- Job: the upright of a welding robot's pedestal.
- It joins a 540 mm square floor plate, 15 mm thick, to a 336 mm square top plate, 19 mm thick when finished. The robot's seat must lie 600 mm above the floor.
- Four M16 threads pierce the top plate on a 300 mm square and must stay clear. Eight floor anchors, at (±145, ±238) and (±238, ±145) mm from the centre, need room for a spanner.
- Four gussets stand on the floor plate, one at the middle of each side.
- Load: about 175 kg, a tilting moment of 1.2 kN m and 1.03 kN m of twist.
- Under that moment the column may shift the robot's wrist, 1,435 mm out, by 0.1 mm at most.
- Indoors, with spatter and dust. 300 a year.

Stiffness decides this part. A square tube in S235, 240 mm wide with 8 mm walls, has a second moment of about 65 million mm⁴. The tilt at its top is 1.2 kN m × 566 mm / EI, which moves the wrist 0.07 mm. A 150 x 6 mm tube would give about 0.4 mm. Bending stress is only about 2 MPa, so a stronger steel would gain nothing.

A closed tube also takes the twist, and its flat sides give the gussets a square landing. At 240 mm its faces lie 30 mm inside the lines of the M16 threads, which leaves room for the weld, and 118 mm inside the anchors.

The length is 600 − 15 − 19 = 566 mm. Two square saw cuts are the only shaping. The tube is welded to its plates and painted with them.

The model, in CadQuery:

```python
"""Column."""

import cadquery as cq

PEDESTAL_H = 600
FLOOR_T = 15
COLUMN_W, COLUMN_WALL, COLUMN_R = 240, 8, 14
TOP_T = 19
COLUMN_H = PEDESTAL_H - FLOOR_T - TOP_T


def tube(width, r):
    return cq.Workplane("XY").rect(width, width).extrude(COLUMN_H).edges("|Z").fillet(r)


result = tube(COLUMN_W, COLUMN_R).cut(tube(COLUMN_W - 2 * COLUMN_WALL, COLUMN_R - COLUMN_WALL))
```
